- This plate passes the outgoing cables through the end wall of a 630 A tap-off box, IP54; 1,000 a year.
- Datum: middle of the wall's window, mm; u up, v forward.
- Window: 328 high, 130 wide. The plate lies inside it on threaded seats at u ±55 and ±165, v ±77, with foam between. The seats are bare metal, 8.7 across, and must earth the plate.
- Cables: two for each of three phases and neutral, about 315 A each, in eight M40 glands; one earth in an M32 gland. Poles run from the top down, earth last.
- M40 glands have a hexagon 53 across flats and need a free radius of 32 for turning.
- Outside, a socket for a clamp bolt passes across the window at u 21 and needs a lane 26 wide.
- The plate may be taken off only from inside the box.
- Room inside: floor 192 below the datum, back wall 111 behind.

Each cable goes through its own hole, so the plate rings single conductors. In steel, 315 A would magnetise that ring and heat it. The plate is therefore 3 mm aluminium 5052, laser-cut and powder-coated. On its outer face, a spot 10 mm across round each screw hole is masked and stays bare, since the plate is earthed through its seats.

One row of eight glands would need 8 × 66 = 528 mm, and the window is 328 mm high, so there are two rows. They lie 66 mm apart: a 53 mm hexagon measures 61 mm over its corners and still turns beside its neighbour. The two rows just fill the window, 66 + 2 × 32 = 130 mm.

The M40 holes are 40.3 mm, at u −90, −24, 66 and 132. The wider step in the middle leaves 90 − 64 = 26 mm for the socket. Earth has a 32.3 mm hole at u −139, below the others. The narrowest web between cable holes is almost 23 mm.

At 376 x 178 mm the plate overlaps the window by 24 mm for the foam. Eight 6.6 mm holes take screws from inside.

The part in CadQuery (millimetres):

```python
"""Gland plate."""

import cadquery as cq

PLAY = 0.3  # clearance of the gland holes, on the diameter
GLAND_Z = -21
GLAND_T = 3
GLAND_PLATE = (376, 178)
GLAND_SCREWS = [(u, v) for u in (-165, -55, 55, 165) for v in (-77, 77)]
GLAND_PITCH, GLAND_LANE = 66, 45  # spanner room for glands M40 x 1.5, EN 62444, and a lane for the clamp bolt's socket
GLANDS = [(s * (GLAND_LANE + k * GLAND_PITCH) - GLAND_Z, v * GLAND_PITCH / 2) for s in (-1, 1) for k in (0, 1) for v in (-1, 1)]
EARTH_GLAND = (-139, 0)  # M32 x 1.5
CLEAR = {4: 4.5, 5: 5.5, 6: 6.6, 8: 9, 10: 11}

result = (
    cq.Workplane("XY")
    .rect(*GLAND_PLATE)
    .extrude(GLAND_T)
    .edges("|Z")
    .fillet(6)
    .faces(">Z")
    .workplane(origin=(0, 0, 0))
    .pushPoints(GLAND_SCREWS)
    .hole(CLEAR[6])
    .pushPoints(GLANDS)
    .hole(40 + PLAY)
    .pushPoints([EARTH_GLAND])
    .hole(32 + PLAY)
)
```
